Two shear blades swing on this bolt. It also sets how tightly they rub, and the user resets it with a spanner as they wear.

Measured from the face under its head, along the axis:
- 0 to 7.3 mm: the turning blade, bored 8.5 mm, with an 11 mm seat for the head.
- 7.3 mm: the shear plane. No thread may lie here.
- 7.3 to 10.8 mm: the second blade, bored 8.5 mm.
- 10.8 to 16.3 mm: the second blade, tapped M8 × 1.
- 16.3 to 20.3 mm: an M8 × 1 locknut.

The blades push sideways in opposite directions with up to 5.2 kN at the shear plane, and turn about 20° at each cut. Clamping force is only about 100 N. The tool is used outdoors in the damp. Yearly need: 50,000.

The 5.2 kN crosses at 7.3 mm, so the plain shank runs on to 9.8 mm and pilots 2.5 mm deep in the second blade. At 8.45 mm diameter it leaves 0.05 mm in the bore, and the shear stress is 5,200 / 56 = 93 MPa.

A short neck lets the rolled thread run out before the tapped length begins at 10.8 mm. The thread then continues to 22 mm, which fills the locknut and shows a little beyond it.

The head is a hexagon 11 mm across flats and 3.5 mm high, with a shallow dish in its top.

Cold heading in 23MnB4 suits these steps, since the blank's diameters all fall toward the tip. The hexagon is trimmed, the thread rolled, the bolt hardened, and the shank ground for its close fit. Zinc plating is for the damp.

The part in CadQuery (millimetres):

```python
"""Bolt."""

import math

import cadquery as cq

BOSS = 7
BOLT_HOLE = 8.5
NEAR_SEAT = (11, BOSS + 0.3)
BOLT, BOLT_PITCH, BOLT_SHANK, BOLT_LENGTH, PILOT = 8, 1, BOLT_HOLE - 0.05, 22, 2.5
BOLT_PLAIN = NEAR_SEAT[1] + PILOT
HEXAGON, BOLT_HEAD, DISH, DISH_DEPTH = 11, 3.5, 9, 0.4
HEX_CORNER, HEX_CHAMFER = 0.58, 0.06  # of the width across flats


def shank(diameter, plain, thread, pitch, length):
    """A plain length, a neck in which the rolled thread runs out, and the thread."""
    return (
        cq.Workplane("XY")
        .circle(diameter / 2)
        .extrude(-plain)
        .faces("<Z")
        .workplane()
        .circle((thread - 0.65 * pitch) / 2)
        .extrude(pitch)
        .faces("<Z")
        .workplane()
        .circle(thread / 2)
        .extrude(length - plain - pitch)
        .faces("<Z")
        .edges()
        .chamfer(0.5)
    )


def hexagon(flats, height):
    prism = cq.Workplane("XY").polygon(6, flats / math.cos(math.pi / 6)).extrude(height)
    return (
        cq.Workplane("XY")
        .circle(flats * HEX_CORNER)
        .extrude(height)
        .edges("%CIRCLE")
        .chamfer(flats * HEX_CHAMFER)
        .intersect(prism)
    )


result = (
    hexagon(HEXAGON, BOLT_HEAD)
    .faces(">Z")
    .workplane()
    .hole(DISH, DISH_DEPTH)
    .union(shank(BOLT_SHANK, BOLT_PLAIN, BOLT, BOLT_PITCH, BOLT_LENGTH))
)
```
